The front of an animatronic face closes an opening in a synthesizer case and lets eyes, mouth and a later brow show through. Positions are from the middle of its top edge.

- The front itself is 400 wide and 200 high, in Kosmo module format, and lies against the face of the case's rails. M3 screws hold the front to rails 3.5 mm from both long edges, at the middle and 6 mm from each end. The rails are 7 high.
- Eyes: 40 mm balls centred 39 to each side and 70 down. As they turn, their mounts pass through the front within 21.1 mm of those centres.
- Mouth: 57 wide, from 146 down to 192 where it passes the front at full gape.
- Brow: an opening of at least 8 x 15 for an arm, centred 20 to the right and 39 down.
- The audience sees it under stage light; it carries no load but its own weight.

Make one.

With no load to carry, the panel is a flat sheet: aluminium 5052, 1.5 mm thick. A laser cuts outline and openings in one go, and brushing then takes the burr off the edges and gives the face its finish.

The eye holes are 45 mm across. Seen from the front, that leaves about 2.5 mm round each ball, and the mounts that swing through have 1.4 mm to spare.

The mouth window is 78 x 48, from 145 to 193 mm down, so it clears the mouth by 1 mm above and below. It can't go lower, because the rail starts at 193. The strip under it is therefore 7 mm high, and the middle 3.4 mm screw hole leaves only 1.8 mm above and below. That is the weakest place, but the rail backs it once the panel is on.

The brow slot is 10 x 17. The corners of slot, window and outline have a 1 mm radius.

CAD program (FreeCAD, mm):

```python
"""Face panel. The origin is the middle of its top edge."""

import FreeCAD as App
import Part
from FreeCAD import Vector

WALL_H = 60
PANEL_W, PANEL_H, PANEL_T = 400, 200, 1.5
RAIL_HOLE, RAIL_EDGE, RAIL_END = 3.4, 3.5, 6
PANEL_RISE = 6
PANEL_TOP = PANEL_RISE + PANEL_H
EYE_HOLE = 45
MOUTH_W, MOUTH_CLEAR = 78, 1  # the window's top lies this far above the upper gum
MOUTH_H = 48
MOUTH_DROP = PANEL_TOP - WALL_H - MOUTH_CLEAR + MOUTH_H / 2
BROW_SLOT_W, BROW_SLOT_H, BROW_SLOT_X, BROW_SLOT_DROP = 10, 17, 20, 39
PANEL_CORNER = 1
EYE_PITCH = 78
EYE_Z = 136
EYE_DROP = PANEL_TOP - EYE_Z
RAIL_HOLES = [(x, y) for x in (RAIL_END - PANEL_W / 2, 0, PANEL_W / 2 - RAIL_END) for y in (-RAIL_EDGE, RAIL_EDGE - PANEL_H)]
EYE_HOLES = [(side * EYE_PITCH / 2, -EYE_DROP) for side in (-1, 1)]


def rounded_plate(width, height, x, y):
    """A plate of the panel's thickness, centred on x, y, with rounded corners."""
    plate = Part.makeBox(width, height, PANEL_T, Vector(x - width / 2, y - height / 2, 0))
    corners = [e for e in plate.Edges if abs(e.tangentAt(e.FirstParameter).z) > 0.99]
    return plate.makeFillet(PANEL_CORNER, corners)


panel = rounded_plate(PANEL_W, PANEL_H, 0, -PANEL_H / 2)
cutters = [Part.makeCylinder(EYE_HOLE / 2, PANEL_T, Vector(x, y, 0)) for x, y in EYE_HOLES]
cutters.append(rounded_plate(MOUTH_W, MOUTH_H, 0, -MOUTH_DROP))
cutters.append(rounded_plate(BROW_SLOT_W, BROW_SLOT_H, BROW_SLOT_X, -BROW_SLOT_DROP))
cutters += [Part.makeCylinder(RAIL_HOLE / 2, PANEL_T, Vector(x, y, 0)) for x, y in RAIL_HOLES]
for cutter in cutters:
    panel = panel.cut(cutter)

result = panel
Part.show(result)
```
